Close the front end of a linear stage's trough-shaped base, and hold the cover, two end stops and two dust bands there. Mm; x from the middle, z up from the underside.
- Base: 560 wide, M6 threads at (x, z) = (0, 10), (±110, 20), (±218, 20), (±262, 41).
- Cover: 505 wide, 6 thick, underside at z 96, reaching 20 beyond the base; M4 screws at x 0 and ±215, 10 beyond the base.
- Stop posts: M6 studs, 10 long, at x ±140, z 79.5. Each pushes outward with 5 kN in a crash.
- Band tails: flat on the inner face, z 70 to 89, clamped by M4 screws at x ±224.5 and ±235.5, z 79.5.
- Tensioning: M3 heads on the tails, 5.7 across and 1.7 high, face the plate at x ±206, z 74 and 85. They shift 5 either way along x.
- Laser dust is wiped off the outside.
- Yearly need: 60.

Almost everything here is a thread or a seat at a fixed place, so the plate is milled from 6061 and anodised.

It is 20 mm thick, as far as the cover reaches. The stop posts' threads are 12 mm deep and drilled 15 mm, which leaves 5 mm of closed metal outside. In a crash the two posts push with 10 kN at z 79.5, which is 59.5 mm above the screws at z 20. Four counterbores leave 516 mm of width there, so the bending stress averages 10,000 × 59.5/(516 × 20²/6) = 17 MPa.

The cover lies in a recess 505.4 mm wide and 6 mm deep, with 0.2 mm of play on each side and its top flush with the plate's. Seven counterbores, 7 mm deep, sink the M6 heads below the outer face, where they don't hinder wiping.

The tails must lie flat while they are tensioned. Four grooves, 17 × 7 mm and 2.5 mm deep, give the M3 heads room to slide.

The model, in CadQuery:

```python
"""End plate. The front one; the heads of the tension blocks' screws run in its grooves."""

import cadquery as cq


def row(n, pitch):
    """n places about zero."""
    return [(k - (n - 1) / 2) * pitch for k in range(n)]


G18 = 9.728  # pipe thread G1/8
PITCH = {3: 0.5, 4: 0.7, 5: 0.8, 6: 1, 8: 1.25, G18: 0.907}
CLEAR = {3: 3.4, 4: 4.5, 5: 5.5, 6: 6.6}
CBORE = {3: (6.5, 3.5), 4: (8, 5), 5: (10, 7), 6: (11, 6)}
STUD_TAP = 12
M4_TAP = 10
LENGTH = 1100
WIDTH = 560
EDGE = WIDTH / 2
END_T, END_RECESS = 20, 7
END_Y = LENGTH / 2 - END_T
END_KNEE, END_KNEE_R, END_TOP_X = 43, 25, 254.5
END_SCREWS = [(0, 10)] + [(s * x, z) for x, z in ((110, 20), (218, 20), (262, 41)) for s in (-1, 1)]
DECK_Z = 34
COVER_X = 252.5
COVER_Z = 102
COVER_SEAT = 96
COVER_PLAY = 0.2
COVER_SCREWS = [(x, s * (END_Y + END_T / 2)) for s in (-1, 1) for x in row(3, 215)]
BLOCK_H = 36
SADDLE_Z, SADDLE_TOP = DECK_Z + BLOCK_H, 89
BAND_X = 247
BAND_T = 0.5
BAND_Z = (SADDLE_Z + SADDLE_TOP) / 2
CLAMP_HOLES = (11, 22)
CLAMP_X = BAND_X - BAND_T
CLAMP_SCREWS = [(s * (CLAMP_X - u), BAND_Z) for s in (-1, 1) for u in CLAMP_HOLES]
TAKE_UP = 5
TENSION_X = 206
TENSION_ZS = row(2, 11)
GROOVE_W = 7
GROOVE_DEPTH = 2.5
GROOVE_L = 2 * TAKE_UP + GROOVE_W
STOP_XS, STOP_Z = row(2, 280), BAND_Z


def core(m):
    """Tap drill."""
    return round(m - PITCH[m] + 0.01, 1)


def drilled(m, depth):
    """Depth of the tap drill under a blind thread."""
    return depth + 3 * PITCH[m]


def tapped(body, face, points, m, depth):
    """A blind thread at each of the points on the workplane face."""
    for diameter, deep in ((m, depth), (core(m), drilled(m, depth))):
        body = body.copyWorkplane(face).pushPoints(points).hole(diameter, deep)
    return body


def counterbored(body, face, points, m, depth=None):
    """A cap screw's seat at each of the points on the workplane face."""
    return (
        body.copyWorkplane(face)
        .pushPoints(points)
        .cboreHole(CLEAR[m], CBORE[m][0], depth or CBORE[m][1])
    )


def end_plate(seat):
    """Inner face on y = 0, outer face toward -y; the cover lies on it at the height seat."""
    plate = (
        cq.Workplane("XZ")
        .polyline([(-EDGE, 0), (EDGE, 0), (EDGE, END_KNEE), (END_TOP_X, COVER_Z), (-END_TOP_X, COVER_Z), (-EDGE, END_KNEE)])
        .close()
        .extrude(END_T)
        .edges("|Y")
        .edges(">>Z[1]")
        .fillet(END_KNEE_R)
    )
    plate = plate.cut(
        cq.Workplane("XZ")
        .center(0, COVER_Z)
        .rect(2 * (COVER_X + COVER_PLAY), 2 * (COVER_Z - seat))
        .extrude(END_T)
    )

    outer = cq.Workplane("XZ", origin=(0, -END_T, 0))
    top = cq.Workplane("XY", origin=(0, -END_T / 2, seat))
    inner = cq.Workplane("ZX")  # local x is the height
    plate = counterbored(plate, outer, END_SCREWS, 6, END_RECESS)
    plate = tapped(plate, top, [(x, 0) for x, y in COVER_SCREWS if y < 0], 4, M4_TAP)
    plate = tapped(plate, inner, [(z, x) for x, z in CLAMP_SCREWS], 4, M4_TAP)
    plate = tapped(plate, inner, [(STOP_Z, x) for x in STOP_XS], 6, STUD_TAP)
    return plate


blank = end_plate(COVER_SEAT)
grooves = (
    cq.Workplane("XZ")
    .pushPoints([(s * TENSION_X, BAND_Z + z) for s in (-1, 1) for z in TENSION_ZS])
    .slot2D(GROOVE_L, GROOVE_W)
    .extrude(GROOVE_DEPTH)
)

result = blank.cut(grooves)
```
